Left and right legs of a drone's landing gear are tied together by two of these, 20,000 a year, which also carry a radar plate between them. From the centre line at ground level, each end enters a socket for a 22 mm tube whose floor lies at y = ±215, z = 192; the sockets point inward and 8° downward, and an M4 bolt crosses each one fore and aft, 16.5 mm from its floor. The radar plate is level, with its top at z = 176, and hangs on M4 bolts at y = ±46. A hard landing loads the tie with about 190 N, the radar adds 12 N, and mud and liquid fertiliser reach every surface.

Close sockets and a level plate cannot both be met by a straight tube: it would enter each socket 8° askew. One slight bend near each end solves it, and the sockets can stay simple.

I use 22 × 1.5 mm tube in 6061-T6, anodised against fertiliser. It is bent in the softer T4 temper and then aged to T6: the bend stretches the tube's outside by up to 11/60 = 18%, and T6 can crack from about 12%. It leaves the socket straight, bends through 8° on a 60 mm radius, then runs level from y = 170 to −170 with its axis at z = 186.7. Its underside is then at 175.7, where the plate bears.

The loads are small: 190 N on 97 mm² is 2 MPa. The level run lies some 6 mm below the tube's ends, which adds bending of 190 × 6 / 464 = 2.5 MPa, and the radar, even if one brace bore all 12 N, adds 6 × 169 / 464 = 2.2 MPa. Together that is under 7 MPa, and 6061-T6 yields at about 240. Stiffness and a good fit matter more than strength.

Four 4.2 mm holes go right through the tube, two fore and aft for the sockets and two upright for the plate. They fix how the brace is turned, so the bends cannot end up out of plane.

CAD program (FreeCAD, mm):

```python
"""Cross brace."""

import FreeCAD as App
import Part
from FreeCAD import Vector
import math

X, Y, Z = Vector(1, 0, 0), Vector(0, 1, 0), Vector(0, 0, 1)
MIDDLE = -15  # x of the middle of the landing gear
BEAM_Y = 175
BEAM_Z = 490
BEAM_W = 20
BEAM_FACE = BEAM_Y + BEAM_W / 2
LEG_X = [MIDDLE + 82, MIDDLE - 82]
LEG_D = 22
LEG_WALL = 1.5
LEG_LEAN = 8
SKID_Z = 16
SEAT_AT = (5, -24)
LEG_TOP = round((BEAM_Z + SEAT_AT[1] - SKID_Z) / math.cos(math.radians(LEG_LEAN)), 2)
SKID_Y = BEAM_FACE + SEAT_AT[0] + LEG_TOP * math.sin(math.radians(LEG_LEAN))
TEE_FLOOR = 13.5
TEE_SCREW = 30
CROSS_BRACE_AT = 180
CROSS_HOLE = 4.2
BRACE_RUN, BRACE_BEND = 50, 60  # a cross brace leaves its tee square to the leg and then bends level
LEAN = App.Rotation(X, LEG_LEAN)
LEG_WAY = LEAN.multVec(Z)
BRACE_WAY = LEAN.multVec(Y) * -1
BRACE_TEE = Vector(0, SKID_Y, SKID_Z) + LEG_WAY * CROSS_BRACE_AT
BRACE_LEVEL = BRACE_TEE + BRACE_WAY * BRACE_RUN + (LEG_WAY - Z) * BRACE_BEND
CROSS_BRACE_Z = BRACE_LEVEL.z
LEG_SPAN = LEG_X[0] - MIDDLE
SHEET = 2
RADAR_Z = CROSS_BRACE_Z - LEG_D / 2 - SHEET
RADAR_HANGERS = [(x, y) for x in (-LEG_SPAN, LEG_SPAN) for y in (-46, 46)]


def ring(at, along):
    """The section of the tube, square to its run."""
    outer = Part.Face(Part.Wire(Part.makeCircle(LEG_D / 2, at, along)))
    inner = Part.Face(Part.Wire(Part.makeCircle(LEG_D / 2 - LEG_WALL, at, along)))
    return outer.cut(inner).Faces[0]


def drill(at, along):
    """A screw hole through both walls of the tube, from a point on its surface."""
    return Part.makeCylinder(CROSS_HOLE / 2, LEG_D + 2, at - along, along)


start, knee = BRACE_TEE + BRACE_WAY * TEE_FLOOR, BRACE_TEE + BRACE_WAY * BRACE_RUN
run = ring(start, BRACE_WAY).extrude(knee - start)
bend = ring(knee, BRACE_WAY).revolve(knee + LEG_WAY * BRACE_BEND, X * -1, LEG_LEAN)
level = ring(BRACE_LEVEL, Y * -1).extrude(Vector(0, -BRACE_LEVEL.y, 0))
half = run.fuse([bend, level])
half = half.cut(drill(BRACE_TEE + BRACE_WAY * TEE_SCREW + X * (LEG_D / 2), X * -1))
half = half.cut(drill(Vector(0, RADAR_HANGERS[1][1], RADAR_Z + SHEET), Z))

result = half.fuse(half.mirror(Vector(0, 0, 0), Y))
Part.show(result)
```
